Two posts keep the piston of a pneumatic coupling square while it moves. All distances here are measured forward from the inner face of the chamber's cover, which holds the post.

The cover is aluminium, 4.9 mm thick, with a 5 mm reamed hole right through it. The piston is steel, with a 7 mm hole that runs from 5.2 to 18.5 mm when locked. It moves back until its rear touches the cover, and forward by at most 3.5 mm from the locked place. In front of each post a roller travels with the piston; its nearest point comes back to 21.5 mm.

Air at 6 bar acts on one side of the piston or the other and must not leak through the hole, nor out past the post's seat. Side load is small, as the piston balances its own thrusts. Plan for a million strokes with little lubrication, and 1,000 posts a year.

The post must stay in the piston's hole over the whole travel and still miss the roller, so it stands 21 mm out of the cover and leaves 0.5 mm.

The seal's place follows from the travel. The hole covers 0 to 13.3 mm when the piston is back and 8.7 to 22 mm when it is fully forward. Only the part common to both is always inside, so the O-ring groove lies from 10 to 12 mm.

It is turned from 420 stainless, hardened and ground for wear. The shank is 6.91 mm, with 0.09 mm of play; a 0.5 mm chamfer leads it into the hole. The spigot is 5.01 mm, a light press; retaining compound does most of the holding and also seals it in the aluminium. The press leaves a lasting tension of about 90 MPa round the hole. With 0.03 mm of press it would be about 270 MPa, which invites stress corrosion in the cover's 7075. At 4.7 mm long it stays below the cover's outer face. A small relief at the shoulder lets the wheel grind the spigot up to it.

The model, in OpenSCAD:

```openscad
// Guide post.
//
// z = 0 is the cover's inner face. The shank points toward -z, which is forward, and the spigot toward +z.
// The values named _X are counted back from the coupling plane, which lies 55 mm in front of that face.

$fn = 96;

LEAD = 0.5;  // chamfer at the shank's tip
EDGE = 0.3;  // chamfer at the spigot's end
COVER_X = 55;
RELIEF_W = 1.5;
RELIEF = 0.3;
POST_PRESS = 0.01;  // light, against stress corrosion in the cover; retaining compound does most of the holding
GROOVE_W = 2;
GLAND = 1.2;
POST_D = 7;
POST_PLAY = 0.09;
POST_TIP_X = 34;
POST_SEAL_X = 44;
POST_SPIGOT_D = 5;
POST_SPIGOT_L = 4.7;

r = (POST_D - POST_PLAY) / 2;
spigot = (POST_SPIGOT_D + POST_PRESS) / 2;
length = COVER_X - POST_TIP_X;
seal = COVER_X - POST_SEAL_X;

module post() {
    rotate_extrude()
        difference() {
            polygon([
                [0, -length], [r - LEAD, -length], [r, LEAD - length], [r, 0], [spigot, 0],
                [spigot, POST_SPIGOT_L - EDGE], [spigot - EDGE, POST_SPIGOT_L], [0, POST_SPIGOT_L]
            ]);
            translate([POST_D / 2, -seal])
                square([2 * GLAND, GROOVE_W], center = true);
            translate([spigot - RELIEF, 0])
                square([2 * RELIEF, RELIEF_W]);
        }
}

post();
```
